- Encloses one long side and one end of a robot's cabinet, with the opening through which its electrics are serviced.
- Datum: the cabinet's centre and the body's lower edge. The body is 996 × 596 mm outside and 325 mm high.
- A second panel encloses the other side and end. It reaches 40 mm round one of the two corners where they meet, and stops 40 mm short of the other.
- Above: the deck, screwed down into the frame by M5 at y = −275 with x = ±145 and ±435, and at x = 475 with y = ±150.
- Below: at the same places, 15 mm spacers stand in a 6 mm gap between floor plate and frame. The gap starts 2 mm under the body's edge.
- Service door: 640 × 270 mm, centred on the long side at x = 110 and half height. Its M4 screws lie at (±310, ±100) and (0, ±125) from its centre. The largest unit is 332 × 200 × 120 mm.
- No load but knocks. 60 a year.

One sheet goes round two corners, so the body has only two upright seams, and neither is at a corner. I use 1.5 mm DC01, laser-cut, flanged and bent round 18 mm corners, then powder-coated. The panel ends in a 40 mm return and leaves 0.5 mm to its neighbour.

Flanges turn inward at top and bottom. Only the upper one is clamped, under the deck, through 6.5 mm holes. The lower one has 16.5 mm holes round the spacers and floats in their gap, so an error in the bent height strains nothing. Those large holes, 23 mm in from the face, set the flange at 36 mm, which leaves about 5 mm beyond them. The flanges stop 46 mm short of the corners, with reliefs, because they couldn't follow the bend.

The opening is 600 × 230 mm. The door laps it by 20 mm all round, and the largest unit comes out with room for hands. Six 5.4 mm holes take M4 clinch nuts, since 1.5 mm is too thin for a thread that is used often.

The part in FreeCAD (millimetres):

```python
"""Rear panel."""

import FreeCAD as App
import Part
from FreeCAD import Vector

DECK = 700                  # top of the deck above the floor
FRONT, REAR, WIDTH = 125, -875, 600     # ends of the deck, from the upright axis of the robot's arm
MID = (FRONT + REAR) / 2
DECK_THICK = 5
BOTTOM = DECK - 330         # lower edge of the orange body
SHEET, INSET, CORNER, LIP, LAP = 1.5, 2, 18, 36, 40     # body panels: thickness, step from the deck's edge, corner, flange, return
RAIL = 30
RAIL_IN = 10
RAIL_X, RAIL_Y = (FRONT - REAR) / 2 - RAIL_IN - RAIL / 2, WIDTH / 2 - RAIL_IN - RAIL / 2
FLOOR_SPACER = (15, 6, 8.5)
SIDE_SCREWS, END_SCREWS = (-435, -145, 145, 435), (-150, 150)       # along the rails
DOOR, DOOR_X, DOOR_LAP = (640, 270), -485, 20       # service door in the far side


def frame(at, z, x):
    return App.Placement(at, App.Rotation(x, z.cross(x), z, "ZXY"))


NEAR = Vector(0, -1, 0)


def corners_of(x, y, z=0):
    return [Vector(i * x / 2, k * y / 2, z) for i in (-1, 1) for k in (-1, 1)]


def rounded_box(x, y, high, radius, at):
    """Box from its low corner, with the four edges along z rounded."""
    box = Part.makeBox(x, y, high, at)
    return box.makeFillet(radius, [e for e in box.Edges if e.BoundBox.ZLength > high / 2])


def drilled(places, across, depth):
    """Cutters for holes of this diameter at each place, down its z."""
    return [Part.makeCylinder(across / 2, depth, at - Vector(0, 0, depth)) for at in places]


PANEL_X, PANEL_Y, PANEL_HIGH = (FRONT - REAR) / 2 - INSET, WIDTH / 2 - INSET, DECK - DECK_THICK - BOTTOM
LIP_BEND, LIP_END = 2, 46   # inner radius of the flanges; they end so far from the corners
LIP_HOLES = (6.5, FLOOR_SPACER[0] + 1.5)    # in the upper and the lower flange
DOOR_FACE = frame(Vector(MID - DOOR_X, -PANEL_Y, PANEL_HIGH / 2), NEAR, Vector(1, 0, 0))     # on the rear panel, which is fitted half a turn round
DOOR_HOLE = (DOOR[0] - 2 * DOOR_LAP, DOOR[1] - 2 * DOOR_LAP)
DOOR_SCREWS = corners_of(DOOR[0] - DOOR_LAP, DOOR_HOLE[1] - 30) + [Vector(0, side * (DOOR[1] - DOOR_LAP) / 2, 0) for side in (-1, 1)]

start, edge = LAP - PANEL_X + 0.25, LIP_BEND + SHEET

panel = rounded_box(2 * PANEL_X, 2 * PANEL_Y, PANEL_HIGH, CORNER, Vector(-PANEL_X, -PANEL_Y, 0))
panel = panel.cut(rounded_box(2 * (PANEL_X - SHEET), 2 * (PANEL_Y - SHEET), PANEL_HIGH, CORNER - SHEET,
                              Vector(SHEET - PANEL_X, SHEET - PANEL_Y, 0)))
points = [(-PANEL_X - 1, -PANEL_Y - 1), (start, -PANEL_Y - 1), (start, 0), (0.5 - start, 0), (0.5 - start, PANEL_Y + 1), (-PANEL_X - 1, PANEL_Y + 1)]
away = Part.Face(Part.makePolygon([Vector(x, y, 0) for x, y in points + points[:1]]))
panel = panel.cut(away.extrude(Vector(0, 0, PANEL_HIGH)))

for wall, half in ((frame(Vector(0, -PANEL_Y, 0), Vector(1, 0, 0), Vector(0, 1, 0)), PANEL_X - LIP_END),
                   (frame(Vector(PANEL_X, 0, 0), Vector(0, 1, 0), Vector(-1, 0, 0)), PANEL_Y - LIP_END)):
    for z in (0, PANEL_HIGH):
        relief = Part.makeBox(10, 2 * (edge + 1), 2 * half + 4, Vector(-5, z - edge - 1, -half - 2))
        panel = panel.cut(relief.transformed(wall.toMatrix()))       # reliefs beside the flanges
    flanges = rounded_box(2 * LIP, PANEL_HIGH, 2 * half, edge, Vector(0, 0, -half))
    flanges = flanges.cut(rounded_box(2 * LIP, PANEL_HIGH - 2 * SHEET, 2 * half, LIP_BEND, Vector(SHEET, SHEET, -half)))
    flanges = flanges.cut(Part.makeBox(2 * LIP, PANEL_HIGH, 2 * half, Vector(LIP, 0, -half)))
    panel = panel.fuse(flanges.transformed(wall.toMatrix())).removeSplitter()

for z, across in zip((PANEL_HIGH, SHEET), LIP_HOLES):
    places = [Vector(x, -RAIL_Y, z) for x in SIDE_SCREWS] + [Vector(RAIL_X, y, z) for y in END_SCREWS]
    panel = panel.cut(drilled(places, across, SHEET))

opening = rounded_box(DOOR_HOLE[0], DOOR_HOLE[1], SHEET, 4, Vector(-DOOR_HOLE[0] / 2, -DOOR_HOLE[1] / 2, -SHEET))
cutters = [opening] + drilled(DOOR_SCREWS, 5.4, SHEET)
panel = panel.cut([c.transformed(DOOR_FACE.toMatrix()) for c in cutters])

result = panel.removeSplitter()
Part.show(result)
```
